On top of a steel column something has to carry the hanging lift screw and its geared motor. Measure from the column's centre at its top face, x to the right and y to the rear. The top is 30 mm thick and solid to y = −299.5, and the screw hangs in front of it at x = 140, y = −381.5. Its bearing housing stands above, 120 mm across, with a spigot of 69.95 mm, four M10 threads on a 95 mm circle and four passages between them for the gearbox's M8 screws. Two ribs welded below will lean on the column's front, and two upright plates for a cover bridge will be welded on top. The screw pulls down with 21 kN, 32 kN at peak. It must be aligned before it is fixed for good. We build three a year.

The pull acts 82 mm ahead of the column's edge, so this is a short cantilever. I use a 335 × 350 mm plate of 30 mm S355. At the edge, 32 kN × 82 mm on a section of 335 × 30² / 6 gives 52 MPa, with the ribs not counted. S355 also takes the welds of ribs and uprights.

Four M16 screws hold it down, 84 and 159 mm behind that edge. At peak the rear right one carries about 9 kN, since the load hangs toward that side.

The outline is laser cut. Only the 70 mm hole is milled to size, because it centres the housing's spigot. The M10 and M8 screws come up from below, so the housing and gearbox need no room for heads above.

The M16 holes have 1.5 mm of clearance for alignment. Two 12 mm dowels are then reamed through plate and column top.

The part in build123d (millimetres):

```python
"""Lift base."""

import math
from functools import cache
from typing import NamedTuple
from build123d import *

PITCH = {4: 0.7, 5: 0.8, 6: 1, 8: 1.25, 10: 1.5, 12: 1.75, 16: 2, 20: 2.5}
CLEAR = {4: 4.5, 5: 5.5, 6: 6.6, 8: 9, 10: 11, 12: 13.5, 16: 17.5, 20: 22}
HEAD = {4: 7, 5: 8.5, 6: 10, 8: 13, 10: 16, 12: 18, 16: 24, 20: 30}
SOCKET = {4: 3, 5: 4, 6: 5, 8: 6, 10: 8, 12: 10, 16: 14, 20: 17}
COUNTERBORE = {6: 11, 8: 15, 10: 18, 12: 20}
BED_L = 3000
BED_H = 150
PAD_T = 10
COLUMN_X = 25
COLUMN_Y = 15
SLIDE_T = 130
SLIDE_REAR = 760
CROSS_X = -45
SCREW_HEIGHT = 60
HOUSING_L = 62
HOUSING_HOLE = 70
GEAR_PCD = 95
PLATE_T = 30
BLOCK_T = 50
FOOT_T = 90
COLUMN_D = 560
COLUMN_H = 3850
WAY_T = 19.5
LIFT_X, LIFT_OUT = 140, 82  # the lift screw, from the column's middle and from its front
LIFT_BASE_X = (-70, 265)
LIFT_BASE_Y = (-455, -105)
UP, DOWN, LEFT, RIGHT, FORE, AFT = (0, 0, 1), (0, 0, -1), (-1, 0, 0), (1, 0, 0), (0, -1, 0), (0, 1, 0)
BASE = (Align.CENTER, Align.CENTER, Align.MIN)
HERE = Location()


def spot(at, up=UP, x=None):
    return Location(Plane(at, x_dir=x or (AFT if abs(up[0]) > 0.9 else RIGHT), z_dir=up))


def side(x):
    """A plate that stands along y, its left face at x."""
    return spot((x, 0, 0), RIGHT)


def point(frame, *at):
    return tuple((frame * Pos(*at)).position)


def way(frame, along=UP):
    return tuple((frame * Pos(*along)).position - frame.position)


def grid(xs, ys):
    return [(x, y) for x in xs for y in ys]


def polar(radius, angle):
    return (radius * math.cos(math.radians(angle)), radius * math.sin(math.radians(angle)))


def circle_of(count, pcd, start=0):
    return [polar(pcd / 2, start + 360 * k / count) for k in range(count)]


def outline(corners):
    """A face through corners (x, y), or (x, y, radius) where they are rounded."""
    face = Face(Wire.make_polygon([c[:2] for c in corners]))
    for x, y, radius in (c for c in corners if len(c) > 2):
        face = face.fillet_2d(radius, [face.vertices().sort_by_distance((x, y, 0))[0]])
    return face


def panel(xs, ys, radius=0):
    return outline([(xs[i], ys[j], radius)[: 3 if radius else 2] for i, j in ((0, 0), (1, 0), (1, 1), (0, 1))])


def section(*corners):
    """Half the section of a round piece, from corners (diameter, z)."""
    return Face(Wire.make_polygon([(d / 2, 0, z) for d, z in corners]))


def barrel(d, low, high, at=HERE, mode=Mode.ADD):
    with Locations(at * Pos(0, 0, low)):
        Cylinder(d / 2, high - low, align=BASE, mode=mode)


def hexagon(across, low, high, at=HERE, mode=Mode.ADD):
    face = outline(circle_of(6, across / math.cos(math.radians(30))))
    extrude(at * Pos(0, 0, low) * face, amount=high - low, dir=way(at), mode=mode)


class Drilled(NamedTuple):
    """A hole: drilled to depth, perhaps flat-bottomed or reamed, perhaps tapped for the length of thread."""
    at: tuple
    along: tuple
    d: float
    depth: float
    flat: bool = False
    ream: bool = False
    tap: float = 0
    thread: float = 0
    pitch: float = 0


def tapped(m, at, along, thread, through=False, pitch=None):
    pitch = pitch or PITCH[m]
    step = 0.05 if m - pitch < 13 else 0.25  # stock drills
    return Drilled(at, along, round(round((m - pitch) / step) * step, 2), thread if through else math.ceil(thread + 3 * pitch), tap=m, thread=thread, pitch=pitch)


def drill(holes):
    """Cuts the holes, their threads at the major diameter."""
    steps = [(hole, *step) for hole in holes for step in ((hole.tap, 0, hole.thread), (hole.d, hole.thread, hole.depth))]
    add([Solid.make_cylinder(d / 2, end - start, Plane(hole.at, z_dir=hole.along).offset(start)) for hole, d, start, end in steps if end > start], mode=Mode.SUBTRACT)


class Bolts(NamedTuple):
    """Cap screws that pass through grip and enter the piece behind their seats; z of a seat points to the head."""
    name: str
    m: int
    length: int
    grip: float
    seats: list
    sunk: float = 0

    def some(self, first, count):
        return self._replace(seats=self.seats[first : first + count])

    def threads(self, frame, through=0):
        reach = math.ceil(self.length - self.grip + self.sunk + 2 * PITCH[self.m])
        seats = [frame.inverse() * seat for seat in self.seats]
        return [tapped(self.m, point(s, 0, 0, 0), way(s, DOWN), through or reach, bool(through)) for s in seats]

    def passages(self, frame, low=0, high=None):
        high = high or self.grip
        sunk = self.sunk if high == self.grip else 0
        holes = []
        for s in (frame.inverse() * seat for seat in self.seats):
            holes += [Drilled(point(s, 0, 0, high), way(s, DOWN), COUNTERBORE[self.m], sunk, flat=True)] if sunk else []
            holes += [Drilled(point(s, 0, 0, high - sunk), way(s, DOWN), CLEAR[self.m], high - sunk - low)]
        return holes

    def fitted(self):
        return [seat * Pos(0, 0, self.grip - self.sunk) * make_cap_screw(self.m, self.length) for seat in self.seats]


ALL_BOLTS = []


def bolts(name, m, length, grip, faces, points, sunk=0):
    faces = faces if isinstance(faces, list) else [faces]
    ALL_BOLTS.append(Bolts(name, m, length, grip, [face * Pos(*p) for face in faces for p in points], sunk))
    return ALL_BOLTS[-1]


class Dowels(NamedTuple):
    """Pins that fix a bracket once it is aligned and screwed down; they are driven in flush through grip, and z of a seat points to that face."""
    name: str
    d: int
    length: int
    grip: float
    seats: list

    def holes(self, frame, low=None, high=None):
        """Reamed holes: blind in the piece behind the seats, or from high to low in the grip."""
        low, high = (self.grip - self.length - 2, 0) if low is None else (low, high or self.grip)
        return [Drilled(point(s, 0, 0, high), way(s, DOWN), self.d, high - low, ream=True) for s in (frame.inverse() * seat for seat in self.seats)]

    def fitted(self):
        return [seat * Pos(0, 0, self.grip - self.length) * make_dowel(self.d, self.length) for seat in self.seats]


ALL_DOWELS = []


def dowels(name, d, length, grip, face, points):
    ALL_DOWELS.append(Dowels(name, d, length, grip, [face * Pos(*p) for p in points]))
    return ALL_DOWELS[-1]


SLIDE = Pos(COLUMN_X, 0, BED_H + PAD_T)
SLIDE_TOP = SLIDE * Pos(0, 0, SLIDE_T)
FOOT = SLIDE_TOP * Pos(0, COLUMN_Y, PAD_T)
COLUMN = FOOT * Pos(0, 0, FOOT_T)
WAY_Y = COLUMN_D / 2 + WAY_T
LIFT_BASE = COLUMN * Pos(0, 0, COLUMN_H)
LIFT_Y = -WAY_Y - LIFT_OUT
DRIVE_DISC = side(-BED_L / 2 - BLOCK_T - PLATE_T)
SCREW_Z = BED_H + SCREW_HEIGHT
DRIVES = [
    spot((DRIVE_DISC.position.X, 0, SCREW_Z), LEFT, FORE),
    spot((COLUMN_X + CROSS_X, SLIDE_REAR + PLATE_T, COLUMN.position.Z + SCREW_HEIGHT), AFT, UP),
    LIFT_BASE * Pos(LIFT_X, LIFT_Y, PLATE_T),
]
GEARS = [drive * Pos(0, 0, HOUSING_L) for drive in DRIVES]
GEAR_SCREWS = circle_of(4, GEAR_PCD, 45)
HOUSING_BOLTS = [bolts(f"{axis} housing screw", 10, 45, PLATE_T, drive * spot((0, 0, 0), DOWN), circle_of(4, GEAR_PCD)) for axis, drive in zip(("Travel", "Cross", "Lift"), DRIVES)]
GEAR_BOLTS = [bolts(f"{axis} gearbox screw", 8, 110, PLATE_T + HOUSING_L, gear * spot((0, 0, 0), DOWN), GEAR_SCREWS) for axis, gear in zip(("Travel", "Cross", "Lift"), GEARS)]
LIFT_BASE_BOLTS = bolts("Lift base screw", 16, 55, PLATE_T, LIFT_BASE, grid((-10, 200), (-215, -140)))
LIFT_BASE_DOWELS = dowels("Lift base dowel", 12, 50, PLATE_T, LIFT_BASE, grid((-10, 200), [-178]))


def drive_plate_holes(axis, frame):
    """Where a bearing housing and its gearbox are screwed to a plate."""
    return HOUSING_BOLTS[axis].passages(frame) + GEAR_BOLTS[axis].passages(frame, low=HOUSING_L)


def lift_base_holes():
    return LIFT_BASE_BOLTS.passages(LIFT_BASE) + LIFT_BASE_DOWELS.holes(LIFT_BASE, 0) + drive_plate_holes(2, LIFT_BASE)


@cache
def make_cap_screw(m, length):
    with BuildPart() as screw:
        revolve(section((0, -length), (m - 1.2, -length), (m, 0.6 - length), (m, 0), (HEAD[m], 0), (HEAD[m], 0.9 * m), (HEAD[m] - 0.2 * m, m), (0, m)))
        hexagon(SOCKET[m], 0.45 * m, m, mode=Mode.SUBTRACT)
    return screw.part


@cache
def make_dowel(d, length):
    with BuildPart() as pin:
        barrel(d, 0, length)
        chamfer(pin.edges().filter_by(GeomType.CIRCLE), d / 10)
    return pin.part


with BuildPart() as base:
    with BuildSketch():
        add(panel(LIFT_BASE_X, LIFT_BASE_Y, 5))
        with Locations((LIFT_X, LIFT_Y)):
            Circle(HOUSING_HOLE / 2, mode=Mode.SUBTRACT)
    extrude(amount=PLATE_T)
    drill(lift_base_holes())

result = base.part
```
